This plate closes the top of a spraying drone's hub, outdoors in copper mist; we need 200 a year. Measure from the hub's axis. Six arm brackets stand under it at 0, 60 ... 300 degrees, their outer faces at radius 160, where the arms stop and must not touch the plate. Each bracket has M3 threads at radius 149, 17 mm to either side, 2 mm dowels at 142.5 and 155.5 on the same lines, a lever pivot of 4 mm at 144 and a 4 mm plunger at 154. A lead saddle hangs from an M3 screw at 127.5. Battery bays hang between, screwed at 105 out and 49 aside, and at 130 and 39.5. Each bracket loads the plate in its plane with 378 N. A hand must reach plugs 49 mm from the axis. M3 screws from above come at (±94, 0), (±46.5, 79.5), (±12, -119.5), (±48, ±48) and (±10, -136).

The load lies in the plane of the plate, so thin sheet will do. At 1.52 mm, two M3 screws share 378 N at 378 / (2 × 3 × 1.52) = 41 MPa in bearing, which is low for 6061-T6. The plate is routed, which needs no tool at 200 a year, and anodised against the copper.

The outline follows its neighbours: lobes reach 159.5 mm over the brackets, half a millimetre short of the arms' stop faces, and the edge draws back to 144 mm over the battery bays. A 108 mm hatch in the middle lets a hand reach the outermost plugs.

Six brackets with 24 dowels can't all line up exactly, so the dowel holes are 2.4 mm for 2 mm dowels, and those for pivot and plunger 4.5 mm. Screws from above need threads that the sheet is too thin to hold. Twelve 4.2 mm holes take self-clinching nuts instead.

The model, in FreeCAD:

```python
"""Top plate."""

import math
import FreeCAD as App
import Part
from FreeCAD import Vector

ARMS = 6
TOP_T = 1.52
ROOT_R = 160
TOP_FLAT, TOP_NOTCH, TOP_LOBE = 144, 39, 25
TOP_R = ROOT_R - 0.5                # an arm stops on its bracket, clear of the plate's edge
HATCH_D = 108                       # under the cover: the way to the distribution board's plugs and fuses
GUIDE_R = 127.5
CLEAR_M3 = 3.4
CLINCH_HOLE = 4.2                   # self-clinching nuts
BRACKET_SCREW = (149, 17)
DOWELS = [(142.5, 17), (155.5, 17)]
DOWEL_D = 2
DOWEL_PLAY = (0.1, 0.4)
LEVER_R = 144
PLUNGER_X = 10
PLUNGER_D = 4
BAY_SCREWS = [(105, 49), (130, 39.5)]
TRAY_SCREW = 48
COVER_WELLS = [(94, 0), (46.5, 79.5)]
NOSE_LUG = (12, -119.5)             # the cover's two front screws
FRONT_MAST = 134
FOOT_OFFSET = 2


def sin(a):
    return math.sin(math.radians(a))


def cos(a):
    return math.cos(math.radians(a))


def swung(point, angle):
    return point[0] * cos(angle) - point[1] * sin(angle), point[0] * sin(angle) + point[1] * cos(angle)


def both(points):
    """Each point and its twin across the x axis."""
    return [(x, side * y) for x, y in points for side in (1, -1)]


def around(points, start=0):
    """The points of one sixth of the hub, in all six."""
    return [swung(p, start + 60 * k) for k in range(ARMS) for p in points]


MAST_R, MAST_SCREW = swung((BAY_SCREWS[0][0], -BAY_SCREWS[0][1]), 30)       # mast feet and RTK stands share the bays' screws
WELLS, NOSE_LUGS = ([(side * x, y) for x, y in points for side in (1, -1)] for points in (COVER_WELLS, [NOSE_LUG]))
COVER_SCREWS = WELLS + NOSE_LUGS
TRAY_SCREWS = both([(TRAY_SCREW, TRAY_SCREW), (-TRAY_SCREW, TRAY_SCREW)])
DECK_NUTS = COVER_SCREWS + TRAY_SCREWS + [(side * MAST_SCREW, -FRONT_MAST - FOOT_OFFSET) for side in (1, -1)]


def outline(points, height, radius):
    corners = [Vector(x, y, 0) for x, y in points]
    solid = Part.Face(Part.makePolygon(corners + corners[:1])).extrude(Vector(0, 0, height))
    upright = [e for e in solid.Edges if abs(e.Vertexes[0].Z - e.Vertexes[-1].Z) > height / 2]
    return solid.makeFillet(radius, upright)


def discs(points, d, height):
    return [Part.makeCylinder(d / 2, height, Vector(x, y, 0)) for x, y in points]


def top_holes():
    return {CLEAR_M3: around([*both([BRACKET_SCREW]), (GUIDE_R, 0)]) + around(both(BAY_SCREWS), 30), DOWEL_D + DOWEL_PLAY[1]: around(both(DOWELS)),
            PLUNGER_D + 0.5: around([(LEVER_R, 0), (LEVER_R + PLUNGER_X, 0)]), CLINCH_HOLE: DECK_NUTS}


notch = swung((TOP_FLAT, -TOP_NOTCH), 30)
plate = outline(around([(notch[0], -notch[1]), (TOP_R, -TOP_LOBE), (TOP_R, TOP_LOBE), notch]), TOP_T, 4)
for d, points in top_holes().items():
    plate = plate.cut(discs(points, d, TOP_T))
plate = plate.cut(Part.makeCylinder(HATCH_D / 2, TOP_T))

result = plate
Part.show(result)
```
